- Seals the butt joint between two printed covers on a robot's upper arm.
- The covers' open ends face each other across a 1.3 mm gap.
- Section of each end, from the middle of the casting's rim: 49 mm to each side, 15 mm high, outer top corners of 10 mm radius, walls 2.5 mm thick. The underside is open. The walls end 1.3 mm above the rim, each cover on a sponge gasket of its own that stops at the seam.
- The covers can bow slightly, and their screws fix the gap.
- It is fitted to one cover before the other goes on.
- Keeps out dust and splashes (IP54) and must not show outside.
- Quantity: 150 a year.

The covers bow, so a solid rubber strip would push them apart between their screws. Closed-cell EPDM sponge yields easily and doesn't soak up water. I take 2 mm sheet, which the 1.3 mm gap squeezes by 35%.

The shape is a flat arch that follows the cover's section, cut from sheet with no mould. It stays 0.2 mm inside the outer surface, so that it doesn't show. The band is 3 mm wide: it covers 2.3 mm of the 2.5 mm wall and stands 0.7 mm past it inside, which forgives a small error in placing it. Its outer corners have a 10 mm radius and its inner ones 7, so the width stays even round the bend. The feet run down to 0.7 mm below the rim's level, because a gap there would let water in at the corner. Feet that ended at the rim's level would only touch it, with no squeeze, so a strip that is cut short or bonded high would leave just that gap. The 2 mm of foot below the cover's edge is squeezed to 1.3 mm, like the covers' own gaskets beside it. It is bonded to one cover before that cover is screwed down, with its feet level with the underside of the cover's own gasket, so that the screws squeeze both. On a cover already in place it could stand on its feet, 0.5 mm proud of the covers.

CAD program (FreeCAD, mm):

```python
"""Seam gasket. It closes the butt joint between the two covers."""

import FreeCAD as App
import Part
from FreeCAD import Vector

UPPER_RIM = 156
UPPER_OUT = 171
UPPER_WAIST = 49
COVER_GAP = 1.3  # a sponge gasket is squeezed to the gap
GASKET_T = 2


def prism(inset):
    """The gasket's outline, moved inwards at the sides and the top, as a solid plate."""
    plate = Part.makeBox(2 * (half - inset), top - inset - foot, GASKET_T, Vector(inset - half, foot, 0))
    corners = [e for e in plate.Edges
               if abs(e.CenterOfMass.z - GASKET_T / 2) < 1e-6 and e.CenterOfMass.y > 0]
    return plate.makeFillet(10 - inset, corners)


half, top = UPPER_WAIST - 0.2, UPPER_OUT - UPPER_RIM - 0.2
foot = COVER_GAP - GASKET_T  # below the rim's level, so that the rim squeezes the feet like the covers' own gaskets
gasket = prism(0).cut(prism(3))

result = gasket
Part.show(result)
```
